- Closes the top of a patrol robot's tub and carries its electronics and the foot of its camera mast.
- Datum: the robot's middle; x across, y along, front negative.
- Below: M6 nuts in the side cases at x ±170, y ±45, ±145 and ±305. The cases' outer faces are at x ±200.
- Mast foot: shares the four nuts at y 45 and 145. Sideways sway brings an estimated 110 N m per g.
- Body shell: inner faces at y -521.5 and 499.5, sealed with foam tape. Its eight M6 screws pass at x ±142, y -495.5, -473.5, 451.5 and 473.5.
- Two 60 mm fans at x ±161, y -405 draw air from below.
- Cable bundles up to 32 mm pass at x ±45, y ±308.
- Drivers, resistors, standby battery and a rail need M4 threads from above.
- Electronics tray: stands on four rubber mounts at x ±137, y -242 and -18, each held by an M4 screw from below.
- Battery socket: hangs under the deck by two M5 screws from above, at x -82 and 2, y -50.
- Spray from below; 100 a year.

Everything here meets one plane, so the deck stays a flat sheet without bends: 5052 aluminium, 3 mm thick, 400 x 1,017 mm. It reaches the cases' outer faces and leaves 2 mm at each end for squeezed tape.

The mast's moment must not bend a thin sheet. Its foot therefore clamps straight through to the case nuts: 110 N m over 340 mm is about 320 N a side per g, shared by two screws. The deck is only pinched between.

The laser cuts every hole in one run, so positions come free. Sixteen 5.4 mm holes take self-clinching M4 nuts, because 3 mm of aluminium is too thin for a good M4 thread. The four 40 mm cable holes take rubber grommets, and two 54 mm holes feed the fans. Powder coating protects the underside from spray.

CAD program (build123d, mm):

```python
"""Deck."""

import math
from build123d import *

TUB_HALF = 126
TUB_TOP_Z = 337
CASE_X = 200
BATTERY_SOCKET_AT = (-40, -50)
BATTERY_SOCKET_SCREWS = [(-42, 0), (42, 0)]
DECK_T = 3
DECK_FRONT = -519.5
DECK_REAR = 497.5
DECK_R = 3
DECK_Z = TUB_TOP_Z + DECK_T
DECK_SCREW_X = 170
DECK_SCREW_Y = (-305, -145, -45, 45, 145, 305)
PEDESTAL_SCREWS = [(x, y) for x in (-DECK_SCREW_X, DECK_SCREW_X) for y in DECK_SCREW_Y[3:5]]
DECK_SCREWS = [(x, y) for x in (-DECK_SCREW_X, DECK_SCREW_X) for y in DECK_SCREW_Y if (x, y) not in PEDESTAL_SCREWS]
WAY_X, WAY_Y, WAY_D = 45, 308, 40
WAYS = [(x, y) for x in (-WAY_X, WAY_X) for y in (-WAY_Y, WAY_Y)]
DRIVER_Y = 385
DRIVER_EARS = [(x, y) for x in (-82, 82) for y in (-30, 30)]
RESISTOR_X = 142
RESISTOR_Y = 346
RESISTOR_EARS = [(-36, 0), (36, 0)]
STANDBY_EARS = [(-41, 0), (41, 0)]
FANS = [(-161, -405), (161, -405)]
FAN_HOLES = 50
INLET_D = 54
RAIL_Y = 242
RAIL_SCREWS = (-148, 148)
TRAY_Y = -130
TRAY_MOUNTS = [(x, y) for x in (-137, 137) for y in (-112, 112)]
WALL = 3
DRAFT = 1.5
SHOULDER_Z = 550
SHELL_HALF, SHELL_FRONT, SHELL_REAR = 289, -519, 497
BULKHEAD_ROWS = (26, 48)
TUB_EAR, SHELL_SCREW_HOLE = (32, 66, 8), 8
BULKHEAD_SCREW_X = TUB_HALF + TUB_EAR[0] / 2
BULKHEAD_SCREWS = [(x, y) for x in (-BULKHEAD_SCREW_X, BULKHEAD_SCREW_X) for y in BULKHEAD_ROWS]
CLEAR = {3: 3.4, 4: 4.5, 5: 5.5, 6: 6.6, 8: 9, 10: 11}
CLINCH = {4: 5.4, 5: 6.4, 6: 8.7}


def sin(degrees):
    return math.sin(math.radians(degrees))


def cos(degrees):
    return math.cos(math.radians(degrees))


def circle_of(d, count, start=0):
    return [(d / 2 * cos(start + 360 * k / count), d / 2 * sin(start + 360 * k / count)) for k in range(count)]


def wall_plane(turn, reach, z, lean):
    """A leaning outer face, reach from the middle at height z, turned about z from the front. Its x runs to the right, its y up the face from the floor."""
    origin = (0, -reach - z * math.tan(math.radians(lean)), 0)
    return Plane(Rot(0, 0, turn) * Plane(origin, (1, 0, 0), (0, -cos(lean), sin(lean))).location)


def on_wall(plane, x, z, out=0):
    """The place on such a face at height z."""
    return plane.location * Pos(x, z / plane.y_dir.Z, out)


FRONT, LEFT, REAR, RIGHT = (wall_plane(90 * k, reach, SHOULDER_Z, DRAFT) for k, reach in enumerate((-SHELL_FRONT, SHELL_HALF, SHELL_REAR, SHELL_HALF)))


def holes(d, places):
    """Round holes in a sketch."""
    with Locations(*places):
        Circle(d / 2, mode=Mode.SUBTRACT)


DRIVERS = [Pos(0, -DRIVER_Y, DECK_Z), Pos(0, DRIVER_Y, DECK_Z) * Rot(0, 0, 180)]
RESISTORS, STANDBY_AT = [p * Pos(RESISTOR_X, DRIVER_Y - RESISTOR_Y) for p in DRIVERS], Pos(RESISTOR_X, DRIVER_Y, DECK_Z)
DECK_EARS = [p * Pos(e) for places, ears in ((DRIVERS, DRIVER_EARS), (RESISTORS, RESISTOR_EARS), ([STANDBY_AT], STANDBY_EARS)) for p in places for e in ears]
RAIL_EARS, SOCKET_EARS = [Pos(x, RAIL_Y, DECK_Z) for x in RAIL_SCREWS], [Pos(*BATTERY_SOCKET_AT, DECK_Z) * Pos(p) for p in BATTERY_SOCKET_SCREWS]
DECK_NUTS = DECK_EARS + RAIL_EARS
MOUNTS = [Pos(x, TRAY_Y + y, DECK_Z) for x, y in TRAY_MOUNTS]
BULKHEADS = [Pos(on_wall(end, 0, DECK_Z + WALL * sin(DRAFT), -WALL).position) * Rot(0, 0, turn) for end, turn in ((FRONT, 0), (REAR, 180))]
SHELL_SCREWS = [b * Pos(p) for b in BULKHEADS for p in BULKHEAD_SCREWS]
FAN_SEATS, FAN_CORNERS = [Pos(x, y, DECK_Z) for x, y in FANS], circle_of(FAN_HOLES * math.sqrt(2), 4, 45)
FAN_SCREWS = [seat * Pos(p) for seat in FAN_SEATS for p in FAN_CORNERS]

with BuildPart() as deck:
    with BuildSketch():
        with Locations((0, (DECK_FRONT + DECK_REAR) / 2)):
            RectangleRounded(2 * CASE_X, DECK_REAR - DECK_FRONT, DECK_R)
        holes(CLEAR[6], DECK_SCREWS + PEDESTAL_SCREWS)
        holes(WAY_D, WAYS)
        holes(INLET_D, FANS)
        for d, places in ((CLINCH[4], DECK_NUTS), (CLEAR[4], MOUNTS), (CLEAR[5], SOCKET_EARS + FAN_SCREWS), (SHELL_SCREW_HOLE, SHELL_SCREWS)):
            holes(d, [(p.position.X, p.position.Y) for p in places])
    extrude(amount=DECK_T)

result = deck.part
```
